We need the rear end of a servo motor: it carries a bearing, a brake and a resolver, and forms the chamber for the plugs. Distances run rearward from the stator housing's end face.

- Stator housing: 155 mm seat, 9 mm deep forward; four M8 threads at (80, -47.5) and its quarter turns.
- Brake: 127 mm across, back face at 6, with a recess 64 mm across and 3.5 mm deep that takes the bearing's hub; three M6 at radius 57.5, torque 57 Nm. Its own leads leave the back at radius 44.5, at 150 degrees.
- Bearing: 52 mm across, from 4 to 19, floating, with 2 mm for a spring behind it; 1,020 N across.
- Resolver: 52.4 mm pilot, front face at 23, two M4 at radius 31.5.
- Plug brackets: four M4 at (13, ±44.5) and (13, ±62.5), seats at 15; M5 earth screw.
- Leads pass at radius 67.5, at 165 and 195 degrees.
- Rear cover: at 51, four M5 at (79, 43) and its quarter turns.
- Cable cover: 72 x 38 mm on one flat, centred at 31.5, two M5 54 mm apart.

Bearing up to 105 °C, IP54, 3,000 a year.

So many bosses, windows and screw places on one wall call for a casting, and 3,000 a year pays for a die. I use A380, with 0.7 degrees of draft outside and 1.5 in the chamber.

A 5 mm wall separates the brake from the plugs. The bearing's hub grows out of it, and three ribs run from the hub to the brake's screw bosses. Round the front spigot I core a groove, because the screw lugs and flats would otherwise be thick lumps.

The spigot, the brake's seat and the bearing bore are turned in one chucking, so they share one axis. Three short lands centre the brake.

When hot, the aluminium seat outgrows the steel bearing by about 0.04 mm, so an O-ring in the bore keeps the floating ring from creeping. Two oblong windows and a round hole let the leads through, and grooves for O-rings seal the spigot and the cable port.

CAD program (build123d, mm):

```python
"""Rear housing. Z is the motor's axis and points forward; the stator housing's end face lies at Z = -186."""

from math import cos, hypot, radians, sin, tan
from build123d import *

WIDTH = 175
HALF = WIDTH / 2
LEAD_IN = 0.5
SLIP = 0.04  # play of the brake in its seat, added to the bore
CLEARANCE = {4: 4.5, 5: 5.5, 6: 6.6, 8: 9, 10: 11}  # ISO 273, medium
PITCH = {4: 0.7, 5: 0.8, 6: 1, 8: 1.25, 10: 1.5, 12: 1.75}  # ISO 261, coarse
TAP_DRILL = {4: 3.3, 5: 4.2, 6: 5, 8: 6.8, 10: 8.5, 12: 10.2}
MID_SEAM = -186
REAR_SEAM = -237
TIE_SCREW = 8
TIE_AT = (80, -47.5)
LUG_R = HALF - TIE_AT[0]
LUG_SEAT = -195
VALLEY_R = 4
VOID_AT, VOID_D = (78.5, 42), 9
REAR_SPIGOT_D = 155
SPIGOT_L, SPIGOT_PLAY = 8, 0.02  # the mean of H7/j6, a transition fit that the screws draw home
REAR_SPIGOT_BORE = 145
SPIGOT_GROOVE_DEPTH = 1.5
SPIGOT_GROOVE_W = 2.65
POCKET_DRAFT = 3
REAR_CORNER_R = 87
REAR_SHOULDER, REAR_SHOULDER_R = 51, 4
RELIEF_SIDE, RELIEF_BACK = 39, 71.5
EDGE_R, ROOT_R = 2.5, 1.5
OUTER_DRAFT, INNER_DRAFT = 0.7, 1.5
WALL = 4.5
WALL_FRONT, WALL_REAR = -192.5, -197.5
REAR_HUB_D, REAR_HUB_END = 62, -213
REAR_BEARING = dict(bore=25, d=52, w=15, ball=7.9, balls=9)  # 6205
REAR_BEARING_AT = -205
CREEP_GROOVE_D = 55.2
LIP_FRONT, LIP_REAR, LIP_D = -207, -209, 42
BOSS_WALL, BOSS_DRAFT = 3, 2
REAR_VOID_END = -216  # cored from the seam
CORING_R, CORING_LAND, CORING_END = 79.5, 3.5, -192
RIB_W, RIB_TOP = 3.5, -200.5
WINDOW_R, WINDOW_W, WINDOW_L = 67.5, 7.5, 20
POWER_WINDOW, SIGNAL_WINDOW = 165, 195
PAD_AT, PAD_SEAT, PAD_R = (6, -213), 86.4, 14
PAD_TIP, PAD_SIDE, PAD_W = 44, 17, 40
EARTH_AT = (-50, 0)
EARTH_SEAT = -204
EARTH_SCREW = 5
BRAKE_D = 127
BRAKE_SEAT = -192
BRAKE_PAD_BORE = 98
LAND_H, LAND_W = 3, 10  # three lands centre the brake
BRAKE_SCREW = 6
BRAKE_SCREW_R = 57.5
BRAKE_BOSS_END = -202
COIL_IN = 77
COIL_OUT = 101
COIL_LEAD_ANGLE, COIL_LEAD_D = 150, 6
COIL_LEAD_R = (COIL_IN + COIL_OUT) / 4
RESOLVER_SEAT = 52.4
CLAMP_R = 31.5
CLAMP_SCREW = 4
CLAMP_THREAD = 9.5
PLUG_R = 53.5
BRACKET_SEAT = -201
BRACKET_SCREW = 4
BRACKET_HOLE_X = 13
BRACKET_HOLE_PITCH = 18
COVER_SCREW, COVER_SCREW_AT, COVER_THREAD = 5, (79, 43), 13
PORT_AT, PORT_W, PORT_H, PORT_SEAT = -217.5, 36, 28, 86.5
LID_W = 72
LID_H = 38
LID_R = 6
LID_SCREW, LID_PITCH, LID_THREAD, LID_BOSS_X = 5, 54, 10, 79
PORT_RING_W, PORT_RING_H, PORT_RING_R, PORT_GROOVE_DEPTH = 65, 33, 8, 1.5  # round the port and both screws


def polar(r, angle):
    return r * cos(radians(angle)), r * sin(radians(angle))


def turned_by(point, angle):
    c, s = polar(1, angle)
    return point[0] * c - point[1] * s, point[0] * s + point[1] * c


def four(point):
    """A point and its copies on the other three sides."""
    return [turned_by(point, 90 * k) for k in range(4)]


def chamfered(contour):
    """Points (diameter, station) of a turned contour; a third number chamfers that corner."""
    points = []
    for k, (d, z, *size) in enumerate(contour):
        if not size:
            points.append((d, z))
            continue
        for d1, z1, *_ in (contour[k - 1], contour[(k + 1) % len(contour)]):
            share = size[0] / hypot((d1 - d) / 2, z1 - z)
            points.append((d + (d1 - d) * share, z + (z1 - z) * share))
    return points


def half_section(contour):
    with BuildSketch(Plane.XZ) as section:
        with BuildLine():
            Polyline([(d / 2, z) for d, z in chamfered(contour)], close=True)
        make_face()
    return section.sketch


def band(inner, outer, start, end):
    """Half section of a plain ring or groove."""
    return half_section([(inner, start), (outer, start), (outer, end), (inner, end)])


def drill_point(d):
    return d / 2 / tan(radians(59))


def tap_drill_depth(thread, depth):
    return depth + 4 * PITCH[thread]


def tapped_hole(thread, depth):
    """A blind tapped hole from z = 0 downward, with its core hole."""
    core, deep = TAP_DRILL[thread], tap_drill_depth(thread, depth)
    with BuildPart() as hole:
        revolve(half_section([(0, 0), (thread, 0), (thread, -depth), (core, -depth), (core, -deep), (0, -deep - drill_point(core))]), Axis.Z)
    return hole.part


def drafted(sketch, start, end, draft_angle):
    """A sketch drawn from one station to another, narrowing as it goes."""
    with BuildPart() as solid:
        for face in sketch.faces():
            face = face.moved(Pos(Z=start))
            extrude(face if face.normal_at().Z * (end - start) > 0 else -face, amount=abs(end - start), taper=draft_angle)
    return solid.part


def corners_at(sketch, points):
    return [v for v in sketch.vertices() if any(hypot(v.X - x, v.Y - y) < 0.01 for x, y in points)]


def corners_on(sketch, radius):
    return [v for v in sketch.vertices() if abs(hypot(v.X, v.Y) - radius) < 0.01]


def edges_at(part, station):
    return part.edges().filter_by(lambda e: abs(e.bounding_box().min.Z - station) < 0.01 and abs(e.bounding_box().max.Z - station) < 0.01)


def body_outline(corner_r, shoulder, shoulder_r):
    """A round barrel with four flats, each ending in a screw lug and a plain shoulder."""
    lug_side = TIE_AT[1] - LUG_R
    with BuildSketch() as outline:
        Circle(corner_r)
        with PolarLocations(0, 4):
            Polygon((0, lug_side), (HALF, lug_side), (HALF, shoulder), (0, shoulder), align=None)
        fillet(corners_on(outline, corner_r), VALLEY_R)
        fillet(corners_at(outline, four((HALF, lug_side))), LUG_R)
        fillet(corners_at(outline, four((HALF, shoulder))), shoulder_r)
    return outline.sketch


def rear_outline():
    """The barrel behind the lugs, relieved for the screw heads."""
    with BuildSketch() as outline:
        Circle(REAR_CORNER_R)
        with PolarLocations(0, 4):
            Polygon((0, -RELIEF_SIDE), (HALF, -RELIEF_SIDE), (HALF, REAR_SHOULDER), (0, REAR_SHOULDER), align=None)
        with PolarLocations(0, 4):
            Polygon((RELIEF_BACK, -HALF), (HALF, -HALF), (HALF, -RELIEF_SIDE), (RELIEF_BACK, -RELIEF_SIDE), align=None, mode=Mode.SUBTRACT)
        fillet(corners_on(outline, REAR_CORNER_R), VALLEY_R)
        fillet(corners_at(outline, four((HALF, REAR_SHOULDER))), REAR_SHOULDER_R)
        fillet(corners_at(outline, four((HALF, -RELIEF_SIDE)) + four((RELIEF_BACK, -RELIEF_SIDE))), EDGE_R)
    return outline.sketch


def chamber_outline():
    """The mouth of the connection chamber, with two pillars for the cable cover's screws."""
    flat, low, high = HALF - WALL, WALL - RELIEF_SIDE, COVER_SCREW_AT[1] - COVER_SCREW / 2 - BOSS_WALL - 1
    pillar = LID_PITCH / 2 - LID_SCREW / 2 - 1
    with BuildSketch() as outline:
        Circle(REAR_CORNER_R - WALL)
        with PolarLocations(0, 4):
            Polygon((0, low), (flat, low), (flat, high), (0, high), align=None)
        with PolarLocations(0, 4):
            Polygon((RELIEF_BACK - WALL, -HALF), (HALF, -HALF), (HALF, low), (RELIEF_BACK - WALL, low), align=None, mode=Mode.SUBTRACT)
        for side in (1, -1):
            ramp = [(LID_BOSS_X, HALF), (LID_BOSS_X, pillar), (HALF, pillar - (HALF - LID_BOSS_X)), (HALF, HALF)]
            Polygon([(x, side * y) for x, y in ramp[::side]], align=None, mode=Mode.SUBTRACT)
        fillet(outline.vertices(), EDGE_R)
    return outline.sketch


REAR_SPIGOT = (REAR_SPIGOT_D, MID_SEAM, 1)


def spigot_contour(d, seam, way):
    """From the seam outward: the spigot with its lead-in."""
    return [(d - SPIGOT_PLAY, seam), (d - SPIGOT_PLAY, seam + way * SPIGOT_L, LEAD_IN)]


def spigot_ring_at(d, seam, way):
    return seam + way * SPIGOT_L / 2


def spigot_ring_bore(d):
    return round(d - 2 * SPIGOT_GROOVE_DEPTH)


def spigot_groove(d, seam, way):
    middle = spigot_ring_at(d, seam, way)
    return spigot_ring_bore(d), d + 1, middle - SPIGOT_GROOVE_W / 2, middle + SPIGOT_GROOVE_W / 2


def draft_over(depth, angle):
    """What a diameter changes by over a depth."""
    return 2 * abs(depth) * tan(radians(angle))


BRAKE_SCREWS = [polar(BRAKE_SCREW_R, 120 * k) for k in range(3)]
CLAMP_SCREWS = [(CLAMP_R, 0), (-CLAMP_R, 0)]
BRACKET_SCREWS = [(BRACKET_HOLE_X, side * PLUG_R + step * BRACKET_HOLE_PITCH / 2) for side in (1, -1) for step in (1, -1)]
THROUGH_BOSSES = [(BRACKET_SCREWS, BRACKET_SCREW, BRACKET_SEAT), ([EARTH_AT], EARTH_SCREW, EARTH_SEAT)]  # places, thread, top
BRAKE_BOSSES = (BRAKE_SCREWS, BRAKE_SCREW, BRAKE_BOSS_END)
BOSSES = THROUGH_BOSSES + [BRAKE_BOSSES, (CLAMP_SCREWS, CLAMP_SCREW, REAR_HUB_END)]
REAR_HUB_FRONT = BRAKE_SEAT + LAND_H
REAR_BORE_CONTOUR = [(REAR_BEARING["d"] + 4, REAR_HUB_FRONT), (REAR_BEARING["d"] + 0.01, REAR_HUB_FRONT, LEAD_IN), (REAR_BEARING["d"] + 0.01, LIP_FRONT), (LIP_D, LIP_FRONT), (LIP_D, REAR_HUB_END)]
BRAKE_SEAT_CONTOUR = [(BRAKE_D + 4, REAR_HUB_FRONT), (BRAKE_D + SLIP, REAR_HUB_FRONT, LEAD_IN), (BRAKE_D + SLIP, BRAKE_SEAT), (BRAKE_PAD_BORE - 2, BRAKE_SEAT)]
CREEP_RING_AT = REAR_BEARING_AT + REAR_BEARING["w"] / 2
CREEP_GROOVE = (REAR_BEARING["d"] - 1, CREEP_GROOVE_D, CREEP_RING_AT - SPIGOT_GROOVE_W / 2, CREEP_RING_AT + SPIGOT_GROOVE_W / 2)
PAD_PLANE = Plane(origin=(PAD_AT[0], -PAD_SEAT, PAD_AT[1]), x_dir=(1, 0, 0), z_dir=(0, -1, 0))
PORT_PLANE = Plane(origin=(PORT_SEAT, 0, PORT_AT), x_dir=(0, 1, 0), z_dir=(1, 0, 0))
LID_SCREWS = [(LID_PITCH / 2, 0), (-LID_PITCH / 2, 0)]


def brake_pocket(stock=0):
    """The cast room round the brake's back, with its pad, its lands and the hub's nose."""
    mouth, pad = MID_SEAM + SPIGOT_L + 2, BRAKE_SEAT + stock
    flank = 4 * (pad - WALL_FRONT)
    with BuildSketch() as lands:
        with PolarLocations(BRAKE_D / 2 - 1, 3, start_angle=-20):
            RectangleRounded(2 * LAND_W, LAND_W, ROOT_R, align=(Align.MIN, Align.CENTER))
    with BuildPart() as pocket:
        revolve(half_section([(0, mouth), (REAR_SPIGOT_BORE + draft_over(mouth - WALL_FRONT, POCKET_DRAFT), mouth), (REAR_SPIGOT_BORE, WALL_FRONT, 0.8), (BRAKE_D - 1, WALL_FRONT), (BRAKE_D - 1 - flank, pad), (BRAKE_PAD_BORE - 1 + flank, pad),
                              (BRAKE_PAD_BORE - 1, WALL_FRONT), (REAR_HUB_D + 1, WALL_FRONT, 0.6), (REAR_HUB_D, REAR_HUB_FRONT), (0, REAR_HUB_FRONT)]), Axis.Z)
        add(drafted(lands, WALL_FRONT - 1, REAR_HUB_FRONT, POCKET_DRAFT), mode=Mode.SUBTRACT)
    return pocket.part


def seam_coring():
    """A groove round the spigot, wider under the flats, keeps the wall even."""
    flat, shoulder, low = HALF - CORING_LAND, REAR_SHOULDER - CORING_LAND, CORING_LAND - RELIEF_SIDE
    with BuildSketch() as outside:
        Circle(REAR_CORNER_R - CORING_LAND)
        with PolarLocations(0, 4):
            Polygon((0, low), (flat, low), (flat, shoulder), (0, shoulder), align=None)
        fillet(outside.vertices(), EDGE_R)
    with BuildSketch() as inside:
        Circle(CORING_R)
    with BuildPart() as coring:
        add(drafted(outside, MID_SEAM + 1, CORING_END, POCKET_DRAFT))
        add(drafted(inside, CORING_END, MID_SEAM + 1, POCKET_DRAFT), mode=Mode.SUBTRACT)
        fillet(edges_at(coring, CORING_END), 1)
    return coring.part


def rear_shell():
    """The rear housing behind its seam, as cast: barrel, lugs, bearing wall, hub, bosses, ribs and lead windows."""
    over = draft_over(2, 2 * BOSS_DRAFT)
    with BuildSketch() as hub:
        Circle(REAR_HUB_D / 2 + 0.5)
    with BuildSketch() as ribs:
        with PolarLocations(0, 3):
            Rectangle(BRAKE_SCREW_R, RIB_W, align=(Align.MIN, Align.CENTER))
    with BuildSketch() as windows:
        for angle in (POWER_WINDOW, SIGNAL_WINDOW):
            with Locations(polar(WINDOW_R, angle)):
                SlotOverall(WINDOW_L + over, WINDOW_W + over, rotation=angle + 90)
        with Locations(polar(COIL_LEAD_R, COIL_LEAD_ANGLE)):
            Circle(COIL_LEAD_D / 2 + 1)
    with BuildSketch() as voids:
        with Locations(four(VOID_AT)):
            Circle(VOID_D / 2 + 0.5)
    with BuildPart() as chamber:
        add(drafted(chamber_outline(), REAR_SEAM, WALL_REAR, INNER_DRAFT))
        add(drafted(hub, WALL_REAR, REAR_HUB_END, BOSS_DRAFT), mode=Mode.SUBTRACT)
        fillet(edges_at(chamber, WALL_REAR), ROOT_R)
    with BuildPart() as shell:
        add(drafted(rear_outline(), MID_SEAM, REAR_SEAM, OUTER_DRAFT))
        add(drafted(body_outline(REAR_CORNER_R, REAR_SHOULDER, REAR_SHOULDER_R), MID_SEAM, LUG_SEAT, OUTER_DRAFT))
        add(chamber.part, mode=Mode.SUBTRACT)
        add(drafted(ribs, WALL_REAR, RIB_TOP, 2 * BOSS_DRAFT))
        for points, thread, top in BOSSES:
            radius, height = thread / 2 + BOSS_WALL, WALL_REAR - top
            with Locations([(x, y, top) for x, y in points]):
                Cone(radius, radius + height * tan(radians(BOSS_DRAFT)), height, align=(Align.CENTER, Align.CENTER, Align.MIN))
        add(drafted(voids, MID_SEAM + 1, REAR_VOID_END, BOSS_DRAFT), mode=Mode.SUBTRACT)
        add(seam_coring(), mode=Mode.SUBTRACT)
        add(drafted(windows, WALL_REAR - 2, WALL_FRONT + 1, 2 * BOSS_DRAFT), mode=Mode.SUBTRACT)
    return shell.part


def pad_outline():
    with BuildSketch() as outline:
        Polygon([(way * x, way * y) for way in (1, -1) for x, y in ((PAD_TIP, 0), (PAD_SIDE, PAD_W / 2), (-PAD_SIDE, PAD_W / 2))], align=None)
        fillet(outline.vertices(), PAD_R)
    return outline.sketch


with BuildPart() as housing:
    add(rear_shell())
    revolve(half_section([(0, MID_SEAM), *spigot_contour(*REAR_SPIGOT), (0, MID_SEAM + SPIGOT_L)]), Axis.Z)
    add(brake_pocket(), mode=Mode.SUBTRACT)
    revolve(half_section([*BRAKE_SEAT_CONTOUR, (BRAKE_PAD_BORE - 2, MID_SEAM), (BRAKE_D + 4, MID_SEAM)]), Axis.Z, mode=Mode.SUBTRACT)
    revolve(half_section([(0, MID_SEAM + SPIGOT_L), (REAR_BEARING["d"] + 4, MID_SEAM + SPIGOT_L), *REAR_BORE_CONTOUR, (0, REAR_HUB_END)]), Axis.Z, mode=Mode.SUBTRACT)
    revolve(band(0, RESOLVER_SEAT, REAR_HUB_END, LIP_REAR), Axis.Z, mode=Mode.SUBTRACT)
    for groove in (spigot_groove(*REAR_SPIGOT), CREEP_GROOVE):
        revolve(band(*groove), Axis.Z, mode=Mode.SUBTRACT)
    with Locations([(x, y, BRAKE_SEAT) for x, y in BRAKE_SCREWS]):
        Hole(CLEARANCE[BRAKE_SCREW] / 2, BRAKE_SEAT - BRAKE_BOSS_END)
    with Locations([(x, y, (MID_SEAM + LUG_SEAT) / 2) for x, y in four(TIE_AT)]):
        Hole(CLEARANCE[TIE_SCREW] / 2, MID_SEAM - LUG_SEAT)
    for points, thread, top in THROUGH_BOSSES:
        with Locations([(x, y, top) for x, y in points]):
            Cylinder(thread / 2, BRAKE_SEAT - top, align=(Align.CENTER, Align.CENTER, Align.MIN), mode=Mode.SUBTRACT)
    with Locations([(x, y, REAR_HUB_END) for x, y in CLAMP_SCREWS]):
        add(tapped_hole(CLAMP_SCREW, CLAMP_THREAD), rotation=(180, 0, 0), mode=Mode.SUBTRACT)
    with Locations([(x, y, REAR_SEAM) for x, y in four(COVER_SCREW_AT)]):
        add(tapped_hole(COVER_SCREW, COVER_THREAD), rotation=(180, 0, 0), mode=Mode.SUBTRACT)
    with BuildSketch(PORT_PLANE):
        with Locations((0, -LID_H / 4)):
            RectangleRounded(LID_W + 2, 1.5 * LID_H + 2, LID_R + 1)
    extrude(amount=2, mode=Mode.SUBTRACT)
    with BuildSketch(PORT_PLANE):
        RectangleRounded(PORT_W, PORT_H, LID_R + 2)
    extrude(amount=-2 * WALL, mode=Mode.SUBTRACT)
    with BuildSketch(PORT_PLANE):
        for grow, mode in ((SPIGOT_GROOVE_W, Mode.ADD), (-SPIGOT_GROOVE_W, Mode.SUBTRACT)):
            RectangleRounded(PORT_RING_W + grow, PORT_RING_H + grow, PORT_RING_R + grow / 2, mode=mode)
    extrude(amount=-PORT_GROOVE_DEPTH, mode=Mode.SUBTRACT)
    with Locations(PORT_PLANE), Locations(LID_SCREWS):
        Hole(LID_SCREW / 2, LID_THREAD + 3)
    with BuildSketch(PAD_PLANE):
        add(pad_outline())
    extrude(amount=2, mode=Mode.SUBTRACT)

result = housing.part
```
